- The part keeps a wafer robot's arm cables off the spinning bore of the shoulder reducer. It stands still.
- Datum: the underside of a fixed 4 mm plate with a 27 mm hole. The part goes in from below. Two M3 threads in the plate stand 18.5 mm from the axis, on opposite sides.
- From 11.5 to 99 mm above the datum, a 29 mm bore spins round it at 2,000 rpm.
- From 100.5 to 103.5 mm, a hard anodised plate with a 27.4 mm hole guides it. That plate turns 160° with the arm.
- From 104.5 to 111.5 mm, a cable holder with a 27 mm bore sits on it. Two opposite M3 screws key it at 108 mm, their tips 12.2 mm from the axis. Seen from above, they stand 10° anticlockwise from the plate's threads.
- The cable, 8.8 mm thick, is threaded with its plugs on and bends over both ends.
- Yearly need: 200.

The bore should be as wide as possible for the plugs, yet the outside has to clear a shaft at 2,000 rpm. An outside of 26.9 mm leaves 1 mm all round, and a wall of 1.45 mm leaves a 24 mm bore.

I turn it from acetal bar. Acetal slides well on the guide plate that turns round it, and it is kind to cables.

- A length of 111.5 mm above the collar brings the tip level with the end of the cable holder's hub.
- A collar 44 mm across and 2 mm thick lies under the fixed plate, with two 3.4 mm holes for its screws.
- Two 3.1 mm cross holes, 3.5 mm below the tip, take the holder's screws. The screw tips end 0.2 mm short of the bore, so they key the tube without touching a cable. The collar's holes are set 10° from them, which points the holder the right way.
- Both mouths are flared, 1.5 mm below and 1 mm above, because the cable bends over them.

The part in OpenSCAD (millimetres):

```openscad
// Shoulder tube.

$fn = 96;

TUBE_BRIDGE_Z = -62;
TUBE_TIP = 46.5;
TUBE_WALL = 1.5;
WINDER_HUB = 7;
LINK_GAP = 3;
COLLAR_W = 8.5;  // outward from r
COLLAR_T = 2;
SIDES = [-1, 1];

SCREW_D = 3;
SCREW_CLEARANCE = 3.4;
SCREW_LENGTH = 6;

bore = 29;  // of the reducer
TUBE_TURN = 10;  // of the cable holder's screws from the plate's threads

length = LINK_GAP + TUBE_TIP - TUBE_BRIDGE_Z;
r = bore / 2 - 1;
inside = r - TUBE_WALL;
eps = 0.01;

module turned(profile) {
    rotate_extrude() polygon(profile);
}

// Clearance holes through the collar
module tube_screws() {
    for (side = SIDES)
        translate([0, side * (bore / 2 + 4), -COLLAR_T - eps])
            cylinder(d = SCREW_CLEARANCE, h = COLLAR_T + 2 * eps);
}

// Holes for the cable holder's screws; their tips key the tube
module winder_holes() {
    for (side = SIDES)
        translate([0, side * (bore / 2 + 3.7), length - WINDER_HUB / 2])
            rotate([side * 90, 0, 0])
                cylinder(r = SCREW_D / 2 + 0.05, h = SCREW_LENGTH + 1);
}

difference() {
    turned([
        [r, -COLLAR_T],
        [r + COLLAR_W, -COLLAR_T],
        [r + COLLAR_W, 0],
        [r - 0.05, 0],
        [r - 0.05, length],
        [inside + 1, length],
        [inside, length - 1],
        [inside, -0.5]
    ]);
    rotate([0, 0, -TUBE_TURN]) tube_screws();
    winder_holes();
}
```
